Fitters reach a robot's elbow screws and cables through an opening in the arm. It needs a removable lid that keeps purge air in and paint out.

Datum: the elbow axis on the arm's flat land; x away from the shoulder.

- Opening: round end of 95 mm radius about the datum; straight end at x = −159, 196 mm wide, with rounded corners.
- A foam gasket fills a groove 8 mm wide round the opening, and is squeezed until lid and land touch.
- M6 threads at (−176, ±66), (−68, ±114), (48, ±101) and (112, 0).
- Paint hoses swing past outside, so the lid should stand up as little as possible.
- Every gram here loads the shoulder motor.
- One per robot, 600 robots a year.

Low height and low mass both point to a flat plate. I use 5 mm aluminium 5052, laser-cut and painted, with its edge broken because hoses may brush it.

The outline runs 29 mm outside the opening: a 124 mm radius round the elbow axis, and a straight end at x = −188, 254 mm wide with 30 mm corners. That margin holds the 8 mm gasket and then the screws, whose centres lie about 12 mm from the edge. At the round end 5.7 mm of bare land remains between gasket and screw hole, so the lid seats metal to metal.

Seven 6.6 mm holes take the M6 screws. The single one at the round end lies on the centre line; the others are in pairs. The plate is symmetrical about that line.

The model, in build123d:

```python
"""Elbow cover. x counts from the shoulder axis, so the elbow axis, the brief's datum, lies at x = ARM_LENGTH; the face at z = 0 lies on the land."""

import math
from collections import namedtuple
from types import SimpleNamespace
from build123d import *

ARM_LENGTH = 1400
CLEARANCE = {3: 3.4, 4: 4.5, 5: 5.5, 6: 6.6, 8: 9, 10: 11, 12: 13.5, 16: 17.5, 20: 22}
DRILL_POINT, POINTED_DRILLS = 118, 25  # wider ones cut a flat floor
COVER = 5
COVER_SCREW = 6
ELBOW_COVER = SimpleNamespace(r=124, half=127, end=1212, screws=[(1224, 66), (1332, 114), (1448, 101), (1512, 0)])
COVER_CORNER = 30
Holes = namedtuple("Holes", "places d depth through thread pitch thread_depth reamed counterbore countersink", defaults=(False, 0, 0, 0, False, None, 0))


def polar(r, angle):
    return r * math.cos(math.radians(angle)), r * math.sin(math.radians(angle))


def lift(z):
    return Pos(0, 0, z)


def spots(points, at=Location()):
    return [at * Pos(*point) for point in points]


def both_sides(points):
    return [*points, *((x, -y) for x, y in reversed(points) if y)]


def clear(size, depth, places, counterbore=None):
    return Holes(places, CLEARANCE[size], depth, True, counterbore=counterbore)


def round_solid(points):
    """The solid that an outline of (radius, z) sweeps about z."""
    return Solid.revolve(Face(Wire.make_polygon([(r, 0, z) for r, z in points])), 360, Axis.Z)


def drill(sets):
    """Cuts sets of holes out of the piece being built."""
    for h in sets:
        r, side = h.d / 2, []
        if h.counterbore:
            side = [(h.counterbore[0] / 2, 1), (h.counterbore[0] / 2, -h.counterbore[1]), (r, -h.counterbore[1]), (r, -h.depth - 1)]
        elif h.countersink:
            side = [(h.countersink / 2, 1), (h.countersink / 2, 0), (r, r - h.countersink / 2), (r, -h.depth - 1)]
        elif h.through:
            side = [((h.thread or h.d) / 2, z) for z in (1, -h.depth - 1)]
        elif h.thread:
            side = [(h.thread / 2, 1), (h.thread / 2, -h.thread_depth), (r, -h.thread_depth), (r, -h.depth)]
        else:
            side = [(r, 1), (r, -h.depth)]
        point = 0 if h.through or h.d > POINTED_DRILLS else side[-1][0] / math.tan(math.radians(DRILL_POINT / 2))
        tool = round_solid([(0, 1), *side, (0, side[-1][1] - point)])
        add([tool.moved(place) for place in h.places], mode=Mode.SUBTRACT)


def cover_holes(points, thickness):
    return [clear(COVER_SCREW, thickness, spots(points, lift(thickness)))]


def elbow_cover_plan(inset=0, corner=12):
    c = ELBOW_COVER
    r, half = c.r - inset, c.half - inset
    run = ARM_LENGTH - c.end - inset
    x, y = polar(r, 180 - math.degrees(math.atan2(half, run) + math.acos(r / math.hypot(half, run))))
    with BuildSketch(mode=Mode.PRIVATE) as plan:
        with BuildLine():
            Polyline((ARM_LENGTH + x, y), (c.end + inset, half), (c.end + inset, -half), (ARM_LENGTH + x, -y))
            ThreePointArc((ARM_LENGTH + x, -y), (ARM_LENGTH + r, 0), (ARM_LENGTH + x, y))
        make_face()
        fillet(plan.vertices().group_by(Axis.X)[0], max(COVER_CORNER - inset, corner))
    return plan.sketch.face()


outline = elbow_cover_plan()
thickness = COVER
holes = cover_holes(both_sides(ELBOW_COVER.screws), COVER)
windows = ()

with BuildPart() as plate:
    extrude(outline, thickness, dir=(0, 0, 1))
    for window in windows:
        extrude(window, thickness, dir=(0, 0, 1), mode=Mode.SUBTRACT)
    drill(holes)

result = plate.part
```
